- Where it works: on the upper end of an aluminium tube, 57 mm outside and 51 mm inside, that carries a delivery robot's head.
- Job: three M6 screws come up inside the tube from a steel bracket at its foot and pull this part down on the tube's end, so that tube and bracket are clamped together.
- Screw places from the tube's axis: (0, 22), (21.7, -3.8) and (-21.7, -3.8) mm.
- Each screw is tightened to about 3 kN. No spanner reaches the upper end.
- Four leads with plugs pass through the middle; the opening at the tube's foot is 17.6 mm.
- Around it: a plastic sleeve with a 61 mm bore.
- Indoors, hidden. 100 a year.

With no spanner at the upper end, the cap itself has to be the nut. It is a steel disc with three tapped M6 holes, and the screws are turned from below.

The screws sit on a 22 mm radius and the tube's wall at a mean of 27 mm, so each bends the disc over a 5 mm lever: 3 kN x 5 mm = 15 N m. If 30 mm of the disc's width works, 6 mm thickness gives about 83 MPa, which S355 bears with a wide margin. 6 mm is also one full screw diameter of thread.

The disc is 60 mm across. It covers the whole end of the tube, with 1.5 mm over all round, and leaves 0.5 mm to the sleeve. The hole in the middle is 26 mm, wider than the opening at the foot, so any plug that enters the tube also leaves it.

It is cut by laser, tapped and zinc plated.

The part in OpenSCAD (millimetres):

```openscad
// Neck cap. The tie screws draw it onto the end of the neck, so that their tension passes through metal only

$fn = 96;

neck_screw_r = 22;
cap_d = 60;
cap_t = 6;
head_way = 26;
screw_hole_d = 6;

neck_screws = [for (a = [0, 100, -100]) neck_screw_r * [sin(a), cos(a)]];

linear_extrude(cap_t)
    difference() {
        circle(d = cap_d);
        circle(d = head_way);
        for (p = neck_screws)
            translate(p) circle(d = screw_hole_d);
    }
```
